The carbon propellers on our hexacopter are clamped to the motors by four screws, whose heads would crush the laminate if they bore on it directly. Design the part between heads and hub.

Datum is the hub's top face, on the rotor's axis. The hub is 32 mm in diameter and 8 mm thick, with a 10.04 mm centre bore and four 3.2 mm holes on a 20 mm circle. From below, the motor's 10 mm pilot fills the bore's lowest 3 mm. The motor's M3 threads are 7 mm deep, starting at the hub's underside. The screws are M3 x 16 with heads 5.7 mm across.

Peak thrust is 80 N upward, peak torque 2.5 N m, top speed 3700 rpm. It runs in rain, and must sit true, since any offset shakes the arm. Six per aircraft, 900 a year.

Torque should pass by friction, not by screws bearing on carbon. At a friction of 0.15 and a radius of 10 mm, 2.5 N m asks for about 1670 N of clamping, 420 N a screw. A disc 31 mm across spreads that over some 640 mm² of hub, or 2.6 MPa, which the laminate bears easily.

The disc is 2 mm thick. A 16 mm screw then reaches 16 - 2 - 8 = 6 mm into the motor's 7 mm thread.

A pilot under the disc, 9.9 mm in diameter and 3 mm long, centres it in the hub. It stops 2 mm short of the motor's own pilot, so the two never meet and the hub is always what gets clamped. On top is an 11 mm boss, 5 mm high, which clears the screw heads by 1.6 mm; a 5 mm bore runs through.

Turning keeps disc and pilot concentric, which balance needs. The 3.4 mm screw holes are drilled afterwards on the mill. 6061 is light, but left bare it corrodes where it touches wet carbon, so the drilled plate must be anodised all over, about 15 µm thick, and sealed before it is fitted.

CAD program (build123d, mm):

```python
"""Propeller plate."""

import math
from build123d import *

M3_CLEAR = 3.4
LEAD_IN = 0.5
PROP_PCD = 20
PILOT_D = 10
PILOT_L = 3
PLATE_D, PLATE_T, BOSS_D, BOSS_H, PLATE_BORE = 31, 2, 11, 5, 5


def circle_of(d, count=4, start=45):
    return [(d / 2 * math.cos(math.radians(start + 360 * n / count)), d / 2 * math.sin(math.radians(start + 360 * n / count))) for n in range(count)]


def turned(profile):
    """A closed outline of (radius, z) points, revolved about z."""
    with BuildPart() as body:
        with BuildSketch(Plane.XZ):
            with BuildLine():
                Polyline(*profile, close=True)
            make_face()
        revolve(axis=Axis.Z)
    return body.part


PLATE_TOP = [(BOSS_D / 2 - 1, PLATE_T + BOSS_H), (BOSS_D / 2, PLATE_T + BOSS_H - 1), (BOSS_D / 2, PLATE_T), (PLATE_D / 2 - LEAD_IN, PLATE_T), (PLATE_D / 2, PLATE_T - LEAD_IN)]
PLATE_UNDER = [(PILOT_D / 2 - LEAD_IN, -PILOT_L), (PILOT_D / 2 - 0.05, LEAD_IN - PILOT_L), (PILOT_D / 2 - 0.05, 0), (PLATE_D / 2, 0)]

with BuildPart() as plate:
    add(turned([(0, PLATE_T + BOSS_H), *PLATE_TOP, *reversed(PLATE_UNDER), (0, -PILOT_L)]))
    Hole(PLATE_BORE / 2)
    with Locations(*circle_of(PROP_PCD)):
        Hole(M3_CLEAR / 2)

result = plate.part
```
